An electrics cabinet sits in a bay, 1,180 × 491 mm, of a cutting table's frame and needs a fixed front around its doorway. From the bay's centre, in mm, the door (1,110 × 456) is centred at (-30, 9.5) and closes on a 12 mm wide hollow seal against this front. A mounting plate of 900 × 380 must pass through. The door's lock at (-30, -160.5) swings a cam 50 mm down to catch behind the front. Two upright posts, 12 thick, stand behind it at x = -555 and 495; each takes a 200 N gas spring at height 58 and needs bracing there. A 12 mm door switch sits at (455, -180.5). The shop air carries metal dust. One per table, 100 a year.

This is a flat frame, so I cut it from 1.5 mm DC01 by laser in one piece and weld it to the cabinet all round.

The doorway is 1,070 × 416 mm with 8 mm corners. That leaves the door a 20 mm lap on every side, enough for the 12 mm seal, and lets the 900 × 380 plate through. Its lower edge lies at -198.5 and the lock's cam reaches -210.5, so the cam catches 12 mm of sheet.

The posts would stand just inside the opening with nothing in front of them. Two small tabs, 33 mm high, reach in at the springs' height to be welded to them. A third tab, 40 mm wide, rises from the lower edge and holds the door switch in a 12.5 mm hole. Cut with the outline, the tabs save three brackets.

The model, in OpenSCAD:

```openscad
// Cabinet front.

$fn = 96;

BED_Z = 880;
HALF_L = 1860;
RIM_T = 4;
CHANNEL_H = 180;
CHANNEL_LOW = BED_Z - RIM_T - CHANNEL_H;
TUBE = 70;
END_LEG_Y = HALF_L - TUBE / 2;
MID_LEG_Y = 575;
TIE_Z = 170;
BAY_Y = (END_LEG_Y + MID_LEG_Y) / 2;
END_TIE_L = END_LEG_Y - MID_LEG_Y - TUBE;
SHEET_METAL = 1.5;
CABINET_LOW = TIE_Z + TUBE / 2;
CABINET_H = CHANNEL_LOW - CABINET_LOW;
CABINET_Z = (CHANNEL_LOW + CABINET_LOW) / 2;
DOOR_L = 1110;
DOOR_H = 456;
DOOR_Y = 1170;
DOOR_Z = 460;
DOOR_LAP = 20;
HINGE_D = 14;
HINGE_Z = DOOR_Z + (DOOR_H + HINGE_D) / 2 + SHEET_METAL;
WELD_LUG_W = 25;
STRUT_SPAN = 1038;
STRUT_DROPS = [58, 188];
DOOR_SWITCH_YZ = [1655, 270];
DOOR_SWITCH_D = 12;
DOOR_SWITCH_TAB = 40;

function row(count, pitch, middle = 0) =
    [for (k = [0 : count - 1]) middle + (k - (count - 1) / 2) * pitch];

module rounded_rectangle(l, w, r) {
    offset(r = r)
        square([l - 2 * r, w - 2 * r], center = true);
}

module front() {
    linear_extrude(SHEET_METAL)
        difference() {
            union() {
                difference() {
                    square([END_TIE_L, CABINET_H], center = true);
                    translate([DOOR_Y - BAY_Y, DOOR_Z - CABINET_Z])
                        rounded_rectangle(DOOR_L - 2 * DOOR_LAP, DOOR_H - 2 * DOOR_LAP, 8);
                }
                // seats for the gas springs' posts
                for (x = row(2, STRUT_SPAN + DOOR_LAP, DOOR_Y - BAY_Y))
                    translate([x, HINGE_Z - STRUT_DROPS[1] - CABINET_Z])
                        rounded_rectangle(DOOR_LAP, WELD_LUG_W + 8, 3);
                translate([DOOR_SWITCH_YZ[0] - BAY_Y, DOOR_SWITCH_YZ[1] - CABINET_Z])
                    rounded_rectangle(DOOR_SWITCH_TAB, DOOR_SWITCH_TAB + 4, 3);
            }
            translate([DOOR_SWITCH_YZ[0] - BAY_Y, DOOR_SWITCH_YZ[1] - CABINET_Z])
                circle(DOOR_SWITCH_D / 2 + 0.25);
        }
}

front();
```
